A soft plastic line, 3.2 mm across, runs along the outside of a chromatography instrument's side panel on its way to the detector, and has to be held straight and level below the pump head, yet come out by hand when it is changed. The datum is a 3.4 mm hole in the 1.5 mm thick panel, on its outer face: the line's middle passes 5 mm out from the panel and 7 mm below the hole, and the pump head, which stands 2 mm proud of the panel, begins 7 mm above it. Solvent may drip on the guide, it bears little more than the line's own weight and an occasional tug, and 800 are needed a year.

The line should push in and stay, so the guide is a small clip of acetal, which springs well and stands drips of solvent. Its section is the same along all its 20 mm, and it is simply milled from bar.

A 3.2 mm channel holds the line without pinching it. Below the channel a 2.5 mm slot opens downward: the line is pressed up through it, giving by 0.7 mm together with the 1.75 mm outer jaw, and cannot drop out by its own weight.

The body is 8 mm deep and ends 6.5 mm above the hole, 0.5 mm under the pump head. Its outer corners are rounded.

From the back a 2.3 mm pilot hole goes 6 mm deep, for a 2.9 mm tapping screw put in from inside the panel. It leaves 2 mm of material in front, so no screw shows and none can snag the line.

CAD program (FreeCAD, mm):

```python
"""Line guide. Holds the detector's line under the pump head."""

import FreeCAD as App
import Part
from FreeCAD import Vector

X = Vector(1, 0, 0)
Y = Vector(0, 1, 0)
TUBE_D = 3.2


def prism(points, start, end):
    """An outline of (x, z) or (x, z, corner radius), extruded along Y."""
    corners = [Vector(p[0], start, p[1]) for p in points]
    face = Part.Face(Part.makePolygon(corners + corners[:1]))
    solid = face.extrude(Y * (end - start))
    for u, v, r in (p for p in points if len(p) == 3):
        middle = Vector(u, (start + end) / 2, v)
        edges = [e for e in solid.Edges if e.CenterOfMass.isEqual(middle, 1e-4)]
        solid = solid.makeFillet(r, edges)
    return solid


GUIDE_SECTION = [(0, -13), (8, -13, 2), (8, 6.5, 4), (0, 6.5)]
GUIDE_W = 20
GUIDE_SLOT = 2.5
GUIDE_SEAT = Vector(5, 0, -7)
GUIDE_PILOT = (2.3, 6)

x, _, z = GUIDE_SEAT
body = prism(GUIDE_SECTION, -GUIDE_W / 2, GUIDE_W / 2)
tube = Part.makeCylinder(TUBE_D / 2, 2 * GUIDE_W, GUIDE_SEAT - Y * GUIDE_W, Y)
slot = Part.makeBox(GUIDE_SLOT, 2 * GUIDE_W, 10, Vector(x - GUIDE_SLOT / 2, -GUIDE_W, z - 10))
pilot_d, pilot_depth = GUIDE_PILOT
pilot = Part.makeCylinder(pilot_d / 2, pilot_depth, Vector(0, 0, 0), X)

result = body.cut(tube).cut(slot).cut(pilot).removeSplitter()
Part.show(result)
```
